This is the long member down each side of an underwater vehicle's deck; we need 40 a year. Measure lengths from its fore end and heights from the ground.

Its top is flush with the deck at 95, and a 15 mm wear strip runs beneath. Cross members, 80 mm square, meet its inner side at 40, 440, 840, 1,240, 1,750, 2,330 and 2,845. A brace holds it up at 660, and the next column line is at 1,240. Side posts stand on it at 256, 1,354 and 2,602. Skids hang on upright 40 mm pins at 970 and 2,020, each locked by a level 16 mm pin at height 45. A snatch puts 15 kN on a pin, and an arm ahead bends the part by 3.2 kN m at the brace.

M8 screws hold a side rail at 60, 757, 1,460, 2,110 and 2,770 (height 45), and the strip at 140, 790, 1,440, 2,090 and 2,740. It works in sea water to 3,000 m.

The wear strip and the deck leave 80 mm of height, so I take 80 mm square box tube in 6061-T6, which welds well. It is sawn to 2,885 mm and drilled in a jig.

The weld at the brace settles the wall, but I check the skid sockets first. 15 kN at 970, between supports at 660 and 1,240, bends the beam by 2.2 kN m just where a 42 mm hole pierces top and bottom and a 17.5 mm lock hole crosses it. With 15 mm walls that gives about 60 MPa on firm supports, and I estimate 100 as they flex. With 8 mm it would be a third more, about 130. The sockets lie over 60 mm from the nearest weld, where 6061-T6 still yields at some 240, so either wall would hold there. At the brace, 3.2 kN m over 72,000 mm³ makes 44 MPa, and welded 6061-T6 yields at 105 or so: a factor of 2.4. With 8 mm it would be 64 MPa and a factor of 1.65, which I find thin for a weld that an arm keeps working.

The thick wall also gives the M8 screws plenty of thread. The rail's holes are tapped through both sides, so one piece serves port and starboard. An 11 mm hole near each end lets the tube flood, and depth puts no load on it.

CAD program (OpenSCAD, mm):

```openscad
/*
Deck beam: x runs aft from its fore end, and z up from its middle, which lies 55 above the ground.

The x values listed below count from a point 460 ahead of that end, and the listed heights from the ground.
*/

$fn = 96;

BEAM = 80;
TUBE_R = 4;
THICK_WALL = 15;  // the bow overhangs the braces on this
FLOOD_HOLE = 11;
DECK_X = [460, 3345];
DECK_Z = 45;  // middle of the cross beams
DECK_TOP = DECK_Z + BEAM / 2;
DECK_PLATE_T = 10;
FLOOR = DECK_TOP + DECK_PLATE_T;
MID_X = 1955;
SKID_X = [MID_X - 525, MID_X + 525];
SKID_PIN_D = 40;
SKID_LOCK_D = 17.5;  // clearance for M16
RAIL_SCREW_X = [520, 1217, 1920, 2570, 3230];
RUNNER_SCREW_X = [600 : 650 : 3200];
SCREW_D = 8;

length = DECK_X[1] - DECK_X[0];
rail_z = DECK_Z - FLOOR + BEAM / 2;
eps = 0.1;

// A free-flooding box tube along x from 0, with a flood hole near each end.
module box_tube(length, width, height, wall) {
    difference() {
        rotate([90, 0, 90])
            linear_extrude(length)
                difference() {
                    offset(r = TUBE_R) offset(delta = -TUBE_R)
                        square([width, height], center = true);
                    square([width - 2 * wall, height - 2 * wall], center = true);
                }
        for (x = [70, length - 70])
            upright_hole(x, FLOOD_HOLE, height);
    }
}

// Drilled up from the underside.
module upright_hole(x, d, depth) {
    translate([x, 0, -BEAM / 2 - eps])
        cylinder(d = d, h = depth + 2 * eps);
}

// Through both side walls, so that one piece serves either side.
module cross_hole(x, d, z) {
    translate([x, 0, z])
        rotate([90, 0, 0])
            cylinder(d = d, h = BEAM + 2 * eps, center = true);
}

difference() {
    box_tube(length, BEAM, BEAM, THICK_WALL);

    for (x = RAIL_SCREW_X)
        cross_hole(x - DECK_X[0], SCREW_D, rail_z);
    for (x = RUNNER_SCREW_X)
        upright_hole(x - DECK_X[0], SCREW_D, THICK_WALL);
    for (x = SKID_X) {
        upright_hole(x - DECK_X[0], SKID_PIN_D + 2, BEAM);  // sockets for a skid's 40 mm pins
        cross_hole(x - DECK_X[0], SKID_LOCK_D, rail_z);
    }
}
```
